This part hangs a small vacuum gripper from a robot's holder, clamps the joint and passes the air, 2.5 mm clear. Heights run up from the top of an aluminium seat ring, z = 0.

- Holder: flat face at z = 1, port M6 x 1, 6.5 mm deep.
- Seal washer between them: its rubber lip, bore 4.6 mm, lies at z = 0.35 to 0.65. It should drag lightly, so that the gripper stays where it is turned until clamped.
- Seat ring: put on over this part from above; bore 6.0 mm H7, edges broken 0.1 mm, lower face at z = -3.2 and 7.37 mm across.
- Chamber below: 7.5 mm across, floor at z = -4.6. A tool can enter only through a 3.5 mm hole in the floor.

Ring and chamber turn freely until clamped. Tightening is 2 N m, with friction from 0.10 to 0.15. Indoor use; 5,000 a year.

The tool comes from below and the ring from above, so this is a hollow screw with its head at the bottom. The head is 7.4 x 1.2 mm, which leaves 0.2 mm of end play over the floor. The 5.9 mm shank runs in the ring, and a 0.1 mm fillet under the head clears the ring's broken edge.

A 3 mm hexagon key fits through the 3.5 mm hole, into a socket 3.7 mm deep. The socket's pilot is 3.0 mm against 3.03 across the flats, so the flats are whole.

The thread starts at z = 0.5 and so bends the washer's lip by 0.15 mm: that is the drag. Below it a 4.7 mm relief gives the lip its seat. With the 2.6 mm air bore, 12 mm² remains there. At a friction of 0.10 the clamp is about 2,480 N, or 206 MPa, and 233 with twist. Half-hard C360 brass yields at about 310 MPa and turns, threads and broaches cleanly. It is nickel plated against tarnish.

The model, in CadQuery:

```python
"""Stud. The hollow screw: thread, relief, shank and head in one turned piece, with a hexagon socket under the head."""

from math import ceil, cos, radians, tan
import cadquery as cq

COLLAR_BORE = 7.5  # the chamber, H7, for the seat ring and the stud's head
RING_HEIGHT = 1.2
RING_BORE = 6  # reamed H7: it passes the thread and runs on the shank
SPIGOT_LENGTH = 2
WASHER_THICK = 1
WASHER_LIP = 0.3
WASHER_SQUEEZE = 0.15  # the thread's end bends the lip so far: the drag keeps the gripper where it is turned until it is clamped
THREAD_SIZE = 6
PITCH = 1
CREST_D = 5.9
ROOT_D = 4.75
ROOT_FLAT = 0.2
THREAD_ANGLE = 60
STUD_TIP = 5.5
TIP_D = 4.7
RELIEF_D = 4.7
RELIEF_BOTTOM = -0.2
AIR_BORE = 2.6
COUNTERSINK_D = 3.6
SHANK_D = RING_BORE - 0.1  # running fit
HEAD_D = COLLAR_BORE - 0.1
HEAD_HEIGHT = 1.2  # leaves 0.2 of end play over the chamber's floor
HEAD_FILLET = 0.1
HEAD_CHAMFER = 0.3
DRILL_POINT = 118
SOCKET_AF = 3.03  # for a 3 mm hexagon key to ISO 2936
SOCKET_DEPTH = 3.7
SOCKET_PILOT = 3  # under the flats, so that they are whole
SOCKET_MOUTH = 3.6
CHIP_ROOM = 0.3
THREAD_START = (WASHER_THICK + WASHER_LIP) / 2 - WASHER_SQUEEZE
THREAD_LENGTH = STUD_TIP - THREAD_START
RUN_OUT = (CREST_D - RELIEF_D) / 2 * tan(radians(THREAD_ANGLE / 2))
SHANK_TOP = RELIEF_BOTTOM - (SHANK_D - RELIEF_D) / 2
HEAD_TOP = -RING_HEIGHT - SPIGOT_LENGTH
HEAD_BOTTOM = HEAD_TOP - HEAD_HEIGHT
TIP_CHAMFER = (CREST_D - TIP_D) / 2


def thread_groove():
    """One right-handed turn of the thread's groove, from z = 0 on the +X side."""
    mouth = ROOT_FLAT / 2 + (THREAD_SIZE - ROOT_D) / 2 * tan(radians(THREAD_ANGLE / 2))
    path = cq.Wire.makeHelix(PITCH, PITCH, ROOT_D / 2)
    return (
        cq.Workplane("XZ")
        .polyline([(ROOT_D / 2, -ROOT_FLAT / 2), (THREAD_SIZE / 2, -mouth), (THREAD_SIZE / 2, mouth), (ROOT_D / 2, ROOT_FLAT / 2)])
        .close()
        .sweep(path, isFrenet=True)
    )


groove = thread_groove()

# Thread and its relief
stud = (
    cq.Workplane("XZ")
    .polyline([(0, RELIEF_BOTTOM), (RELIEF_D / 2, RELIEF_BOTTOM), (RELIEF_D / 2, THREAD_START), (CREST_D / 2, THREAD_START + RUN_OUT),
               (CREST_D / 2, STUD_TIP - TIP_CHAMFER), (TIP_D / 2, STUD_TIP), (0, STUD_TIP)])
    .close()
    .revolve(360, (0, 0, 0), (0, 1, 0))
)
for turn in range(ceil(THREAD_LENGTH / PITCH) + 2):
    stud = stud.cut(groove.translate((0, 0, STUD_TIP - turn * PITCH)))

# Shank and head
shank = (
    cq.Workplane("XZ")
    .moveTo(0, HEAD_BOTTOM)
    .lineTo(HEAD_D / 2 - HEAD_CHAMFER, HEAD_BOTTOM)
    .lineTo(HEAD_D / 2, HEAD_BOTTOM + HEAD_CHAMFER)
    .lineTo(HEAD_D / 2, HEAD_TOP)
    .lineTo(SHANK_D / 2 + HEAD_FILLET, HEAD_TOP)
    .tangentArcPoint((-HEAD_FILLET, HEAD_FILLET))
    .lineTo(SHANK_D / 2, SHANK_TOP)
    .lineTo(RELIEF_D / 2, RELIEF_BOTTOM)
    .lineTo(0, RELIEF_BOTTOM)
    .close()
    .revolve(360, (0, 0, 0), (0, 1, 0))
)
stud = stud.union(shank)

# Air passage
stud = stud.faces(">Z").workplane().cskHole(AIR_BORE, COUNTERSINK_D, 90)

# Socket for the key: pilot hole with its drill point, then the hexagon
drill_point = cq.Solid.makeCone(
    SOCKET_PILOT / 2,
    0,
    SOCKET_PILOT / 2 / tan(radians(DRILL_POINT / 2)),
    pnt=cq.Vector(0, 0, HEAD_BOTTOM + SOCKET_DEPTH + CHIP_ROOM),
)
hexagon = (
    cq.Workplane("XY", origin=(0, 0, HEAD_BOTTOM))
    .polygon(6, SOCKET_AF / cos(radians(30)))
    .extrude(SOCKET_DEPTH)
)
stud = (
    stud.faces("<Z")
    .workplane()
    .cskHole(SOCKET_PILOT, SOCKET_MOUTH, 90, SOCKET_DEPTH + CHIP_ROOM)
    .cut(cq.Workplane(obj=drill_point))
    .cut(hexagon)
)

result = stud
```
